- Links the two thumb paddles of a tug's handle, so that either thumb works the same sensor.
- Datum: the handle's middle, distances along the shaft.
- Four ball bearings, bore 10 mm and 5 mm wide: two start at ±40.5 in the housing, two at ±66 in the hand grips. They must slide on by hand.
- The holes for the shaft in the grips end at ±78.
- Paddles are fixed by 3 mm spring pins at ±56.5, and a crank by another at −3. All three pins point the same way.
- Motion: 40° each way, with 0.28 Nm of spring torque at the stop.
- Worst load: 500 N on a grip, passed across the shaft at an outer bearing.
- Damp air. 80 a year.

The thumb's torque is trivial; a hand leaning on a grip is what loads this shaft. From outer to inner bearing is 25.5 mm, so 500 N bends it with 12.8 Nm, or 130 MPa at full section. At the paddle's pin hole the moment is 6 Nm, but the hole takes about half the strength, and the stress is again near 125 MPa. The crank's hole, between the inner bearings, is the weakest spot: it gets up to 6.8 Nm and 142 MPa, or 12.8 Nm and 265 MPa if both grips are leaned on at once. Drawn 11SMnPb30 yields at about 400 MPa, so it bears all of these, and it drills cleanly.

The shaft is bright bar ground to 9.975 mm over its whole length. Zinc 5 to 8 µm thick then brings it to 9.99 mm, just under the bearings' smallest bore of 9.992 mm, so every bearing slides along it to its place. There are no shoulders or grooves: the three cross pins locate paddles and crank.

The holes are 3 mm, at −56.5, −3 and 56.5, drilled in one plane so that both paddles stand alike at neutral. The length is 148 mm. Each end passes its bearing by 3 mm and stays 4 mm short of the bottom of the grip's hole. Chamfers of 1 mm lead the bearings on, and zinc plating guards against damp.

CAD program (CadQuery, mm):

```python
"""Throttle shaft."""

import cadquery as cq

THROTTLE_D = 10
THROTTLE_HALF = 74
PADDLE_Y = 48.5
PADDLE_T = 16
CRANK_PIN_Y = -3

PADDLE_PIN_Y = PADDLE_Y + PADDLE_T / 2
PIN_SEAT_D = 3
THROTTLE_SEAT = THROTTLE_D - 0.01  # g6 once plated, so that the bearings slide along it
THROTTLE_PINS = (-PADDLE_PIN_Y, CRANK_PIN_Y, PADDLE_PIN_Y)

shaft = (
    cq.Workplane("XY")
    .circle(THROTTLE_SEAT / 2)
    .extrude(THROTTLE_HALF, both=True)
    .faces("|Z")
    .edges()
    .chamfer(1)
)

pin_holes = (
    cq.Workplane("XZ")
    .pushPoints([(0, along) for along in THROTTLE_PINS])
    .circle(PIN_SEAT_D / 2)
    .extrude(THROTTLE_D, both=True)
)

result = shaft.cut(pin_holes)
```
